A vial rack is a folded cover, 254 mm wide, 112 mm deep and 38 mm high, open below and at its ends. Your part closes it underneath and carries the vials. Datum: the rack's front left lower corner, x right, y back.

The cover's front and rear walls are 1.2 mm thick, and your part is joined to their inner faces. In the front wall a sight slot, 8 mm wide, is centred at x 229 and runs from 4 to 32 mm above the bottom; it must stay open.

The rack stands on a flat moving tray. Two 3 mm pins rise 4 mm from it at x 11, y 22 and x 248, y 75. They have to place the rack to a few tenths of a millimetre each time it is put on by hand.

Load: about 1 kg of filled vials. Solvent drips. 200 a year.

The load is small and the tray supports the floor from below, so 1.2 mm steel is enough. The floor is a shallow channel: 109.6 mm wide to fit between the cover's walls, with a 14 mm flange turned up at front and rear. The flanges give the spot welds flat metal to grip and stiffen the long edges.

The front flange would cover the lower part of the sight slot, so it has the same 8 mm slot cut into it.

Two round 3.3 mm holes would jam on the pins once their pitch is out by more than 0.3 mm, and the coating takes part of that. The left pin gets a 3.3 mm hole, which places the rack. The right one gets a slot of 3.3 × 5.3 mm along x, which only stops it turning.

It is laser-cut and folded, welded into the cover, then powder coated against solvent.

The part in OpenSCAD (millimetres):

```openscad
// Rack floor. The rack's front left lower corner, the brief's datum, is at x 51, y 8, z 18 here.

$fn = 96;
eps = 0.01;

DOWEL_D = 3;
DECK_T = 2;
MGN9_HEIGHT = 10;  // MGN9H profile rail
NEEDLE_X = 281;
TRAY_T = 6;
TRAY_Z = DECK_T + MGN9_HEIGHT;
TRAY_TOP = TRAY_Z + TRAY_T;
RACK_X = [51, 305];
RACK_Y = [8, 120];
RACK_T = 1.2;
RACK_PINS = [[62, 30], [299, 83]];

y0 = RACK_Y[0] + RACK_T;
y1 = RACK_Y[1] - RACK_T;
wall_top = TRAY_TOP + 14;

// A rectangle between two corners, with its lower corners rounded.
module trough(low, high, radius) {
    hull() {
        for (u = [low[0] + radius, high[0] - radius])
            translate([u, low[1] + radius]) circle(radius);
        translate([low[0], low[1] + radius])
            square([high[0] - low[0], high[1] - low[1] - radius]);
    }
}

// A slot about the origin, width and height overall.
module slot(width, height) {
    d = min(width, height);
    hull()
        for (i = [-1, 1])
            translate([i * (width - d) / 2, i * (height - d) / 2]) circle(d = d);
}

// Sheet of thickness t, folded up at the front and back. All bends have an inner radius of t.
module fold(t) {
    translate([RACK_X[0], 0, 0])
        rotate([90, 0, 90])
            linear_extrude(RACK_X[1] - RACK_X[0])
                difference() {
                    trough([y0, TRAY_TOP], [y1, wall_top], 2 * t);
                    trough([y0 + t, TRAY_TOP + t], [y1 - t, wall_top + eps], t);
                }
}

difference() {
    fold(RACK_T);

    translate([NEEDLE_X - 1, y0 + RACK_T + eps, TRAY_TOP + 18])
        rotate([90, 0, 0])
            linear_extrude(RACK_T + 2 * eps) slot(8, 28);

    translate([RACK_PINS[0][0], RACK_PINS[0][1], TRAY_TOP - eps])
        cylinder(d = DOWEL_D + 0.3, h = RACK_T + 2 * eps);

    translate([RACK_PINS[1][0], RACK_PINS[1][1], TRAY_TOP - eps])
        linear_extrude(RACK_T + 2 * eps) slot(DOWEL_D + 2.3, DOWEL_D + 0.3);
}
```
